- Job: holds a marker upright on the last servo of a small robot arm that writes on the floor.
- Datum: the servo's output axis at the middle of its case, with the hand level; y forward, z up, mm.
- Servo: case 34 wide along the axis, 28.5 high, ending at y 35.25. M2.5 threads, 3 deep, in its top and bottom at y 28, 12 apart. The plug of its lead stands 2 out of one side, from y 13.25 to 22.75.
- Marker: axis vertical at y 79, butt end at z 18, tip at z −106. Diameters from 15 to 18.5, usually 17. Students change it from below, with one hand tool at most.
- Room: the arm's fork swings ±90° about the axis; keep the first 20 ahead of it free.
- Loads: at the tip, 4 N up and 19 N forward or back; 20 N sideways at the butt.
- Indoors, dry. Five a year.

The hardest load is the caught tip: 19 N × 106 mm = 2.0 N·m where the arm of the holder meets the cup. An upright gusset, 8 mm thick and 15 mm high there, takes it at about 7 MPa. A flat 6 mm web crosses it for side knocks.

I print it in ABS with the cup's mouth up. The layers then lie along the bending stress, and the marker's ribs need no support.

The servo's end sits 12 mm deep in a pocket. Its top bears on the 3.4 mm upper wall. Below, a land leaves 0.3 mm for the rough face that supports leave. Two screws go in from each side.

The cup is 30 mm across with a 21 mm bore. Two ribs at ±50° face a set screw in an M4 insert, so markers from 15 to 18.5 mm are held on three lines or points. The thickest has only 0.1 mm to spare, so that fit needs a test print. The bore's closed end sets the tip's height, and an 8 mm hole vents it.

The model, in CadQuery:

```python
"""Pen holder. Forward is -y here: the brief's y 79 is y -79."""

import math
import cadquery as cq

SERVO_W, SERVO_L, SERVO_D, SERVO_NOSE = 28.5, 46.5, 34, 11.25
SERVO_TAIL = SERVO_L - SERVO_NOSE
SIDE_ROWS = (4, 28)
HOLE_PAIR = 12
M2_5_FREE = 2.9
LEAD_IN = 0.5  # chamfer round the pocket's mouth; also widens the bore's mouth
BLOCK_W, BLOCK_WALL, BLOCK_BACK, BLOCK_FRONT, BLOCK_EDGE, POCKET_PLAY = 45, 3.4, 23, 43, 3, 0.5
PEN_Y, CUP_D, CUP_RISE, CUP_L, CUP_ROOF, CUP_EDGE, CUP_VENT_D = 79, 30, 12.8, 50, 9, 3, 8
BLOCK_H, CUP_TOP = SERVO_W + 2 * BLOCK_WALL, SERVO_W / 2 + CUP_RISE
LAND_W, LAND_PLAY = 18, 0.3  # under the servo's end, for two more screws; it prints on supports, and its rough face takes up the play
WEB_T, WEB_ROOT_W, GUSSET_T, GUSSET_TIP_H, RIB_EDGE, RIB_BLEND = 6, 38, 8, 15, 2.5, 2.5
MARKER_D = 17
CUP_BORE, CUP_MOUTH, VEE_ANGLE, CLAMP_Z = 21, 3, 50, -2
SET_INSERT_D = 5

CLAMP = cq.Plane(origin=(0, -PEN_Y, CLAMP_Z), xDir=(0, 1, 0), normal=(-1, 0, 0))  # on the pen's axis, z toward the set screw

cup_bottom = CUP_TOP - CUP_L
cup_base = (0, -PEN_Y, cup_bottom)

block = (
    cq.Workplane("XY", origin=(0, -(BLOCK_BACK + BLOCK_FRONT) / 2, 0))
    .box(BLOCK_W, BLOCK_FRONT - BLOCK_BACK, BLOCK_H)
    .edges("|Y or <Y")
    .fillet(BLOCK_EDGE)
)
cup = (
    cq.Workplane("XY", origin=cup_base)
    .circle(CUP_D / 2)
    .extrude(CUP_L)
    .edges("%CIRCLE")
    .fillet(CUP_EDGE)
)
holder = block.union(cup)

# Web, and the gusset across it, blended into the block and into each other
root_y = BLOCK_FRONT - BLOCK_EDGE
for root, tip, tip_y in (((WEB_ROOT_W, WEB_T), (CUP_D - 1, WEB_T), PEN_Y), ((GUSSET_T, BLOCK_H - 1), (GUSSET_T, GUSSET_TIP_H), PEN_Y - CUP_D / 2 + 1)):
    root_sketch = cq.Sketch().rect(*root).vertices().fillet(RIB_EDGE)
    tip_sketch = cq.Sketch().rect(*tip).vertices().fillet(RIB_EDGE)
    rib = (
        cq.Workplane("XZ", origin=(0, -root_y, 0))
        .placeSketch(root_sketch, tip_sketch.moved(cq.Location((0, 0, tip_y - root_y))))
        .loft(ruled=True)
    )
    holder = holder.union(rib)


def is_root(edge):
    x, y, z = edge.positionAt(0.5).toTuple()
    if not -BLOCK_FRONT - 0.01 < y < -root_y - 0.01:
        return False
    return abs(x) <= GUSSET_T / 2 + 0.1 or (abs(z) <= WEB_T / 2 + 0.1 and abs(x) <= WEB_ROOT_W / 2)


def is_crossing(edge):
    x, _, z = edge.positionAt(0.5).toTuple()
    return math.hypot(abs(x) - GUSSET_T / 2, abs(z) - WEB_T / 2) < 0.1


holder = holder.edges().filter(lambda e: is_root(e) or is_crossing(e)).fillet(RIB_BLEND)

# Pocket for the servo's end, which is screwed to the upper wall and to a land on the lower one
pocket_depth = SERVO_TAIL - BLOCK_BACK
land = (
    cq.Workplane("XZ", origin=(0, -BLOCK_BACK, 0))
    .center(0, -SERVO_W / 2 - LAND_PLAY - POCKET_PLAY / 2)
    .rect(LAND_W, POCKET_PLAY)
    .extrude(pocket_depth)
)
pocket = (
    cq.Workplane("XZ", origin=(0, -BLOCK_BACK, 0))
    .center(0, -POCKET_PLAY / 2)
    .rect(SERVO_D + POCKET_PLAY, SERVO_W + POCKET_PLAY)
    .extrude(pocket_depth)
    .cut(land)
)
holder = holder.cut(pocket)
mouth = holder.faces(">Y").val().innerWires()[0]
holder = holder.newObject(mouth.Edges()).chamfer(LEAD_IN)
holder = (
    holder.copyWorkplane(cq.Workplane("XY", origin=(0, -SIDE_ROWS[1], BLOCK_H / 2)))
    .pushPoints([(-HOLE_PAIR / 2, 0), (HOLE_PAIR / 2, 0)])
    .hole(M2_5_FREE, BLOCK_H)
)

# Bore for the marker: two ribs begin behind a lead-in
vee = (
    cq.Workplane("XY", origin=cup_base)
    .polarArray(CUP_BORE / 2, -VEE_ANGLE, 2 * VEE_ANGLE, 2)
    .circle((CUP_BORE - MARKER_D) / 2)
    .extrude(CUP_L - CUP_ROOF)
)
bore = cq.Workplane("XY", origin=cup_base).circle(CUP_BORE / 2).extrude(CUP_L - CUP_ROOF).cut(vee)
lead_in = cq.Solid.makeCone(CUP_BORE / 2 + LEAD_IN, CUP_BORE / 2 + LEAD_IN - CUP_MOUTH, CUP_MOUTH, pnt=cq.Vector(*cup_base))
vent = cq.Workplane("XY", origin=cup_base).circle(CUP_VENT_D / 2).extrude(CUP_L)
set_insert = cq.Workplane(CLAMP).circle(SET_INSERT_D / 2).extrude(CUP_D / 2)

result = holder.cut(bore).cut(cq.Workplane(obj=lead_in)).cut(vent).cut(set_insert)
```
